This gear drives the barrel cam of an indexing table at 71 turns a minute, partly dipped in oil, from a pinion of 21 teeth, module 2 and 20°, whose axis is 81 mm from the cam's. Measured from the cam's 60 mm shoulder toward the drive side, the cam's seat is 50.04 mm across with a key 14 mm wide, the pinion's teeth reach from 20 to 46 mm, and a raceway washer of 50 x 70 x 4 mm must present its running face to a needle thrust cage at 45 mm, with a fixed plate at 48 mm. The gear passes the cam's thrust of up to 6.2 kN from the shoulder to that washer and takes torque peaks of 186 N m; cam and gear go in together through a 126 mm bore, 600 times a year.

A centre distance of 81 mm and a pinion of 21 teeth leave 60 teeth for the wheel. Its tips are then 124 mm across and pass the 126 mm bore with 1 mm to spare all round.

The peak of 186 N m puts 186 / 0.06 = 3.1 kN on the teeth. Over a face of 24 mm that bends a tooth's root with about 150 MPa, modest for case-hardened 16MnCr5. The blank is turned, hobbed and broached, then hardened and ground. The pinion overlaps the teeth by 1 mm at each end.

Hub and raceway washer fill the 45 mm from the cam's shoulder to the thrust cage, so the thrust goes straight through them. The washer lies in a recess 4 mm deep, which lets the teeth start level with its running face. It also covers the end of the broached keyway, which the needles would otherwise cross.

The bore is 50 mm, a press fit of 0.04 mm. With a 76 mm hub, 9.2 mm of steel remain over the keyway.

The model, in CadQuery:

```python
"""Cam wheel. The thrust cage's raceway washer lies in its face on z = 0, 45 mm from the cam's shoulder; z runs toward that shoulder."""

import math
import cadquery as cq

ROOT_R = 0.6  # a turned inside corner
KEYWAY_R = 0.381
BULKHEAD_X = -160
BULKHEAD_T = 12
CAM_HUB_D = 76
CAM_SEAT_D = 50
CAM_SHOULDER_X = -100
CAM_EDGE = 1
THRUST_D, THRUST_T, CAM_WASHER_T = 70, 3, 4  # AXK 5070, and the raceway washer LS 5070 that covers the wheel's keyway
CAM_WHEEL_X = BULKHEAD_X + BULKHEAD_T + THRUST_T
CAM_MODULE = 2
CAM_TEETH = 60
CAM_WHEEL_W = 24
BACKLASH, HOB_TIP_R = 0.06, 0.38  # taken off each wheel's teeth; the hob's tip radius, in modules
KEYS = {6: (6, 3.5, 2.8), 14: (9, 5.5, 3.8)}  # DIN 6885, by width: height, depth in the shaft, depth in the hub


def polar(radius, angle):
    return radius * math.cos(math.radians(angle)), radius * math.sin(math.radians(angle))


def keyed_bore(d, width, length, edge):
    """A hub's bore up from z = 0, chamfered at both ends, its keyway toward +x."""
    keyway = (
        cq.Workplane("XY")
        .box(d / 2 + KEYS[width][2], width, length, centered=(False, True, False))
        .edges("|Z and >X")
        .fillet(KEYWAY_R)
    )
    bore = (
        cq.Workplane("XZ")
        .polyline([(0, 0), (d / 2 + edge, 0), (d / 2, edge), (d / 2, length - edge), (d / 2 + edge, length), (0, length)])
        .close()
        .revolve(360, (0, 0, 0), (0, 1, 0))
    )
    return bore.union(keyway)


def tip_d(module, teeth):
    return module * (teeth + 2)


def tooth_gaps(module, teeth, width):
    """The gaps between involute teeth of 20 degrees as the hob rolls them, up from z = 0, one tooth on the x axis."""
    pitch, nose, slope = module * teeth / 2, HOB_TIP_R * module, math.radians(20)
    half, sunk, top = (math.pi * module / 2 + BACKLASH) / 2, 1.25 * module - nose, pitch + 1.1 * module

    def rolled(aside, depth, normal):
        """Where that point of the hob's tooth cuts, as radius and angle."""
        x, y = depth / math.tan(normal), pitch - depth
        return math.hypot(x, y), math.degrees(math.atan2(x, y) - (x - aside) / pitch)

    land = half - sunk * math.tan(slope) - nose / math.cos(slope)
    root = [rolled(land + nose * math.cos(a), sunk + nose * math.sin(a), a) for a in map(math.radians, (90, 70, 50, 36, 26, 20))]
    low, high = sunk + nose * math.sin(slope), math.sin(slope) * (pitch * math.sin(slope) - math.sqrt(top**2 - (pitch * math.cos(slope)) ** 2))
    flank = [rolled(half - depth * math.tan(slope), depth, slope) for depth in (low + (high - low) * (k / 5) ** 0.7 for k in range(6))]
    gap = (
        cq.Workplane("XY")
        .spline([polar(r, -angle) for r, angle in root[::-1]] + [polar(r, angle) for r, angle in root])
        .spline([polar(r, angle) for r, angle in flank[1:]], includeCurrent=True)
        .threePointArc((top, 0), polar(top, -flank[-1][1]))
        .spline([polar(r, -angle) for r, angle in flank[-2::-1]], includeCurrent=True)
        .close()
        .extrude(width)
        .val()
    )
    return cq.Workplane("XY").polarArray(0, 180 / teeth, 360, teeth).eachpoint(lambda loc: gap.moved(loc))


CAM_HUB_L = CAM_SHOULDER_X - CAM_WHEEL_X
CAM_TIP_R = tip_d(CAM_MODULE, CAM_TEETH) / 2

wheel = (
    cq.Workplane("XZ")
    .moveTo(0, 0)
    .lineTo(CAM_TIP_R - CAM_EDGE, 0)
    .lineTo(CAM_TIP_R, CAM_EDGE)
    .lineTo(CAM_TIP_R, CAM_WHEEL_W - CAM_EDGE)
    .lineTo(CAM_TIP_R - CAM_EDGE, CAM_WHEEL_W)
    .lineTo(CAM_HUB_D / 2 + ROOT_R, CAM_WHEEL_W)
    .tangentArcPoint((-ROOT_R, ROOT_R))
    .lineTo(CAM_HUB_D / 2, CAM_HUB_L - CAM_EDGE)
    .lineTo(CAM_HUB_D / 2 - CAM_EDGE, CAM_HUB_L)
    .lineTo(0, CAM_HUB_L)
    .close()
    .revolve(360, (0, 0, 0), (0, 1, 0))
)

recess = (
    cq.Workplane("XZ")
    .moveTo(0, 0)
    .lineTo(THRUST_D / 2 + 1, 0)
    .lineTo(THRUST_D / 2 + 1, CAM_WASHER_T - ROOT_R)
    .tangentArcPoint((-ROOT_R, ROOT_R))
    .lineTo(0, CAM_WASHER_T)
    .close()
    .revolve(360, (0, 0, 0), (0, 1, 0))
)

bore = keyed_bore(CAM_SEAT_D, 14, CAM_HUB_L - CAM_WASHER_T, CAM_EDGE).translate((0, 0, CAM_WASHER_T))

result = wheel.cut(tooth_gaps(CAM_MODULE, CAM_TEETH, CAM_WHEEL_W)).cut(recess).cut(bore)
```
